In a leg prosthesis, a clutch lets the foot turn before the bone implant is overtwisted. Two opposed plungers hold it, each pushing a roller outward into a notched ring. Distances are from the clutch's axis.

- Slides radially in a greased guide 12.3 mm square; moves 1.5 mm inward when the clutch trips.
- Carries a steel roller, 8 mm in diameter and 7 mm long, on a 3 × 12 mm hardened pin. The pin is parallel to the axis, 16.5 mm out.
- The spring pack, 12 mm across, ends 10.5 mm out and pushes with 350 N.
- Everything but the roller must turn freely inside the ring's 38 mm bore.
- At the worst trip, 20 N m, shared by both plungers.
- 2,000 a year.

The trip torque puts 10 N m / 16.5 mm = 610 N sideways on each plunger while it has to slide. Phosphor bronze runs well against the guide when greased, and the block is simple to mill.

I make it 12.2 mm square, 0.1 mm under the guide. A 7.1 mm slot leaves two prongs of 2.55 mm, so the pin is held on both sides of the roller. The notch's flanks stand at 45°, so at the worst trip the ring presses the roller inward as hard as sideways, against the spring and the guide's friction. Together that is 610 × √2 = 860 N, or 860 / (2 × 2.55 × 3) = 56 MPa under the pin, which is still light for the bronze.

The nose ends 18.8 mm out, inside the ring's 19 mm radius. Its corners would reach 19.8 mm if left square, so they are bevelled. That leaves only 0.8 mm of bronze outside the pin, which is acceptable because the ring always pushes the pin inward. Behind the roller a 1.8 mm web closes the fork and takes the spring.

The model, in CadQuery:

```python
"""Plunger. A square fork for its roller, which the guide holds on both sides of the pin. Origin on the clutch's axis, at the plunger's mid-height; y points outward."""

import cadquery as cq

HUB_D = 38
PLUNGER = 12.2
PLUNGER_BACK = 10.5
TWIST_ROLLER, TWIST_PIN, ROLLER_PLAY = (8, 7), (3, 12), 0.1  # diameter and length
NOTCH_AT = 16.5

PLUNGER_FORK = NOTCH_AT - TWIST_ROLLER[0] / 2 - 0.2

half, nose, gap = PLUNGER / 2, HUB_D / 2 - 0.2, (TWIST_ROLLER[1] + ROLLER_PLAY) / 2

fork = (
    cq.Workplane("XY", origin=(0, PLUNGER_FORK, 0))
    .box(2 * PLUNGER, HUB_D - PLUNGER_FORK, 2 * gap, centered=(True, False, True))
)

plunger = (
    cq.Workplane("XY")
    .polyline([(-half, PLUNGER_BACK), (half, PLUNGER_BACK), (half, nose - 1.2), (2, nose), (-2, nose), (-half, nose - 1.2)])
    .close()
    .extrude(half, both=True)
    .cut(fork)
    .faces(">Z")
    .workplane(origin=(0, NOTCH_AT, half))
    .cskHole(TWIST_PIN[0] - 0.02, TWIST_PIN[0] + 0.4, 90)
)

result = plunger
```
